- Upper half of a six-legged walking robot's body; it holds the tops of six upright leg servos and closes the body's sides. 500 a year, dry rooms.
- Datum: body centre, x rearward, z up, mm.
- Servo tops at z = 20. Shafts at (±122, ±60), facing 45° outward, and (0, ±92), facing sideways. M2 threads 19 behind each shaft, 7 to either side, and 27 behind on centre.
- Legs need all room ahead of a line 8 behind each shaft.
- Bottom plate at z = -20, with M3 spacers at (-79, ±48) and (±48, ±48).
- Cover above: M3 screws at (31, ±51.2), (89.6, ±47.6), (-27.6, ±47.6).
- Circuit board, 96 × 68, centred at (23, 0), at z = 20 to 21.6; leads rise beside its long edges, and its rear antenna needs 15 from metal.
- Rear wall: switch cut-out 19.2 × 12.9, and an M8 socket.
- Loads: 12 N at a foot 133 from its shaft; 0.3 kg of M3-mounted modules in front.

The shell has to join six servos at one level and close the sides. One sheet does both: a flat deck with six skirts folded down.

A foot load of 12 N at 133 mm puts 1.6 N·m on a servo. Across its 40 mm height that is 40 N in the plane of the deck, so 1.9 mm of 5052 is ample. The deck reaches each servo with a 21 mm arm that ends 10.5 mm short of the shaft, clear of the leg.

The skirts stop 0.6 mm above the bottom plate, so they can't hold it off the servos. Slots in them let air through. Round reliefs of 2 mm end each bend.

The opening is 120 × 80 mm. That leaves 6 mm beside the board for leads and 21 mm behind it for the antenna. The cover's screws get clinch nuts, since 1.9 mm is too thin for a good M3 thread. The two small holes beside the front bend are drilled after bending.

The model, in FreeCAD:

```python
"""Body shell. The deck, with a slotted panel folded down at each end and two skirts on each side."""

import math
import FreeCAD as App
import Part
from FreeCAD import Vector

THICK, THIN = 1.9, 1.52  # stock gauges for 2 and 1.5
M2_CLEAR, M3_CLEAR, CLINCH_HOLE = 2.4, 3.4, 4.2
CORNER_R = 1.5
CORNER_X, CORNER_Y, MIDDLE_Y = 122, 60, 92
LEGS = {  # place and heading of the swing servo
    "right front": ((-CORNER_X, CORNER_Y), 135),
    "left front": ((-CORNER_X, -CORNER_Y), 225),
    "left middle": ((0, -MIDDLE_Y), 270),
    "left rear": ((CORNER_X, -CORNER_Y), 315),
    "right rear": ((CORNER_X, CORNER_Y), 45),
    "right middle": ((0, MIDDLE_Y), 90),
}
SERVO_H = 40
CAP_HOLES = [(-19, -7), (-19, 7), (-27, 0)]
ARM_W = 21
RELIEF = 2
END_X, SIDE_Y, ARM_END = 111, 58, 10.5
FLARE_FROM, FLARE_MID = 34, (18.5, 67.5)
PANEL_W, SKIRT_X, SKIRT_W, SKIRT_GAP = 59, 61, 46, 0.6
PANEL_SLOTS, SKIRT_SLOTS, VENT_Z, VENT_PITCH, VENT_W = (21, 38, 21), (15, 28, 15), -2.5, 9, 3.5
HATCH_FROM, HATCH_TO, HATCH_W, HATCH_R = -28, 92, 80, 10
DECK_SLOT_X, DECK_SLOT_L = -37, 26
SPARE_HOLES = [(x, side * y) for x, y in ((79, 48), (-96, 13), (-63, 13), (101, 16)) for side in (-1, 1)]
SMALL_HOLES = [(-91, -45), (-91, 45)]
EDGE_HOLES = [(-105, -14.5), (-105, 14.5)]
SPACERS = [(x, y) for x in (-79, -48, 48) for y in (-48, 48)]
SWITCH_AT, SWITCH_CUT, JACK_AT, JACK_HOLE = (9, -8), (19.2, 12.9), (-15, -8), 8.2  # in the rear panel
CANOPY_X = 31
CROWN_H = 29.6
SHIELD_LEAN = 10
MIDDLE_WING = dict(root=(0, 20), heading=90, rise=20, length=15)
CORNER_WING = dict(root=(46, 16.5), heading=68, rise=17, length=17.5)
TAB_HOLE = 5.5


def sin(angle):
    return math.sin(math.radians(angle))


def cos(angle):
    return math.cos(math.radians(angle))


def place(at, heading, z=0):
    """The placement at a point of the plan, turned to a heading."""
    return App.Placement(Vector(at[0], at[1], z), App.Rotation(Vector(0, 0, 1), heading))


def flange(sheet, at, heading, angle, t):
    """The plane of a flange that is bent off a sheet at a point; its x runs on from the end of the bend. A positive angle folds up."""
    centre = place((0, 0), 0, 2 * t if angle > 0 else -t)
    fold = App.Placement(Vector(0, 0, 0), App.Rotation(Vector(0, 1, 0), -angle))
    return sheet * place(at, heading) * centre * fold * centre.inverse()


CASE_HALF = SERVO_H / 2
MOUNTS = [place(at, heading) for at, heading in LEGS.values()]


def body_outline():
    """Both plates: a long deck with an arm over each swing servo."""
    corner = place((CORNER_X, CORNER_Y), 45, CASE_HALF)
    inner, outer = [corner.multVec(Vector(-ARM_END, y, 0)) for y in (-ARM_W / 2, ARM_W / 2)]
    tip = Vector(ARM_W / 2, MIDDLE_Y - ARM_END, CASE_HALF)
    flare = Vector(FLARE_FROM, SIDE_Y, CASE_HALF)
    points = [
        flare,
        Vector(SKIRT_X + SKIRT_W / 2 + 2 * RELIEF, SIDE_Y, CASE_HALF),
        outer,
        inner,
        Vector(END_X, inner.y - inner.x + END_X, CASE_HALF),
        Vector(END_X, 0, CASE_HALF),
        Vector(0, 0, CASE_HALF),
        Vector(0, tip.y, CASE_HALF),
        tip,
    ]
    edges = [Part.LineSegment(a, b).toShape() for a, b in zip(points, points[1:])]
    edges.append(Part.Arc(tip, Vector(*FLARE_MID, CASE_HALF), flare).toShape())
    quarter = Part.Face(Part.Wire(edges)).extrude(Vector(0, 0, THICK))
    middles = [p + Vector(0, 0, THICK / 2) for p in (inner, outer, tip)]
    corners = [e for e in quarter.Edges if any(e.CenterOfMass.distanceToPoint(p) < 0.01 for p in middles)]
    quarter = quarter.makeFillet(CORNER_R, corners)
    half = quarter.fuse(quarter.mirror(Vector(0, 0, 0), Vector(0, 1, 0))).removeSplitter()
    return half.fuse(half.mirror(Vector(0, 0, 0), Vector(1, 0, 0))).removeSplitter()


def wing_planes(wing, way_x=1, way_y=1):
    """One leg of the canopy: the plane of its foot."""
    root = (way_x * wing["root"][0], way_y * wing["root"][1])
    heading = way_y * (90 + way_x * (wing["heading"] - 90))
    roof = flange(place((0, 0), 0, CROWN_H), root, heading, wing["rise"], THIN)
    shield = flange(roof, (wing["length"], 0), 0, SHIELD_LEAN - 90 - wing["rise"], THIN)
    length = (shield.Base.z - 2 * THIN * (1 - sin(SHIELD_LEAN))) / cos(SHIELD_LEAN)
    return flange(shield, (length, 0), 0, 90 - SHIELD_LEAN, THIN)


def slot(length):
    """A vent slot along y, as deep as the sheet."""
    r = VENT_W / 2
    y = length / 2 - r
    a, b, c, d = Vector(r, -y, 0), Vector(r, y, 0), Vector(-r, y, 0), Vector(-r, -y, 0)
    edges = [
        Part.LineSegment(a, b).toShape(),
        Part.Arc(b, Vector(0, y + r, 0), c).toShape(),
        Part.LineSegment(c, d).toShape(),
        Part.Arc(d, Vector(0, -y - r, 0), a).toShape(),
    ]
    return Part.Face(Part.Wire(edges)).extrude(Vector(0, 0, THICK))


def notch(width, setback):
    """The room for a bend in the edge of the deck, with a round relief at each end."""
    h, r = width / 2 + RELIEF, RELIEF / 2
    a, b, c, d = Vector(0, h, 0), Vector(0, width / 2, 0), Vector(0, -width / 2, 0), Vector(0, -h, 0)
    e, f = Vector(2 * setback, -h, 0), Vector(2 * setback, h, 0)
    edges = [
        Part.Arc(a, Vector(-r, h - r, 0), b).toShape(),
        Part.LineSegment(b, c).toShape(),
        Part.Arc(c, Vector(-r, r - h, 0), d).toShape(),
        Part.LineSegment(d, e).toShape(),
        Part.LineSegment(e, f).toShape(),
        Part.LineSegment(f, a).toShape(),
    ]
    return Part.Face(Part.Wire(edges)).extrude(Vector(0, 0, THICK))


def folded_skirt(width, slots):
    """A bend and its slotted plate; x runs outwards from the start of the bend."""
    y, top, bottom = -width / 2, CASE_HALF - THICK, SKIRT_GAP - CASE_HALF
    a, b = Vector(0, y, CASE_HALF), Vector(0, y, CASE_HALF + THICK)
    c, d = Vector(2 * THICK, y, top), Vector(2 * THICK, y, bottom)
    e, f = Vector(THICK, y, bottom), Vector(THICK, y, top)
    edges = [
        Part.LineSegment(a, b).toShape(),
        Part.Arc(b, Vector(2 * THICK * cos(45), y, top + 2 * THICK * sin(45)), c).toShape(),
        Part.LineSegment(c, d).toShape(),
        Part.LineSegment(d, e).toShape(),
        Part.LineSegment(e, f).toShape(),
        Part.Arc(f, Vector(THICK * cos(45), y, top + THICK * sin(45)), a).toShape(),
    ]
    skirt = Part.Face(Part.Wire(edges)).extrude(Vector(0, width, 0))
    corners = [e for e in skirt.Edges if abs(e.CenterOfMass.z - bottom) < 0.01 and abs(e.CenterOfMass.y) > 1]
    skirt = skirt.makeFillet(CORNER_R, corners)
    upright = App.Rotation(Vector(0, 1, 0), 90)
    for k, length in enumerate(slots, -1):
        at = App.Placement(Vector(THICK, 0, VENT_Z - k * VENT_PITCH), upright)
        skirt = skirt.cut(slot(length).transformed(at.toMatrix()))
    return skirt


WINGS = [(MIDDLE_WING, 1, y) for y in (-1, 1)] + [(CORNER_WING, x, y) for x in (-1, 1) for y in (-1, 1)]
CANOPY_HOLES = [(CANOPY_X + p.x, p.y) for p in (wing_planes(*w).multVec(Vector(TAB_HOLE, 0, 0)) for w in WINGS)]

setback = 2 * THICK
skirts = [((x * SKIRT_X, y * (SIDE_Y - setback)), y * 90, SKIRT_W, SKIRT_SLOTS) for x in (-1, 1) for y in (-1, 1)]
skirts += [((setback - END_X, 0), 180, PANEL_W, PANEL_SLOTS), ((END_X - setback, 0), 0, PANEL_W, PANEL_SLOTS[:1])]

cuts = [notch(width, setback).transformed(place(at, heading, CASE_HALF).toMatrix()) for at, heading, width, _ in skirts]
hatch = Part.makeBox(HATCH_TO - HATCH_FROM, HATCH_W, THICK, Vector(HATCH_FROM, -HATCH_W / 2, CASE_HALF))
hatch_corners = [e for e in hatch.Edges if abs(e.CenterOfMass.z - CASE_HALF - THICK / 2) < 0.01]
cuts.append(hatch.makeFillet(HATCH_R, hatch_corners))
cuts.append(slot(DECK_SLOT_L).translated(Vector(DECK_SLOT_X, 0, CASE_HALF)))
servo_holes = [mount.multVec(Vector(x, y, 0)) for mount in MOUNTS for x, y in CAP_HOLES]
for size, holes in (
    (M2_CLEAR, [(p.x, p.y) for p in servo_holes] + SMALL_HOLES + EDGE_HOLES),
    (M3_CLEAR, SPACERS + SPARE_HOLES),
    (CLINCH_HOLE, CANOPY_HOLES),
):
    cuts += [Part.makeCylinder(size / 2, THICK, Vector(x, y, CASE_HALF)) for x, y in holes]
shell = body_outline().cut(cuts)

shell = shell.multiFuse(
    [folded_skirt(width, slots).transformed(place(at, heading).toMatrix()) for at, heading, width, slots in skirts]
).removeSplitter()

switch = Part.makeBox(
    THICK,
    SWITCH_CUT[0],
    SWITCH_CUT[1],
    Vector(END_X - THICK, SWITCH_AT[0] - SWITCH_CUT[0] / 2, SWITCH_AT[1] - SWITCH_CUT[1] / 2),
)
jack = Part.makeCylinder(JACK_HOLE / 2, THICK, Vector(END_X - THICK, *JACK_AT), Vector(1, 0, 0))
shell = shell.cut([switch, jack])

result = shell
Part.show(result)
```
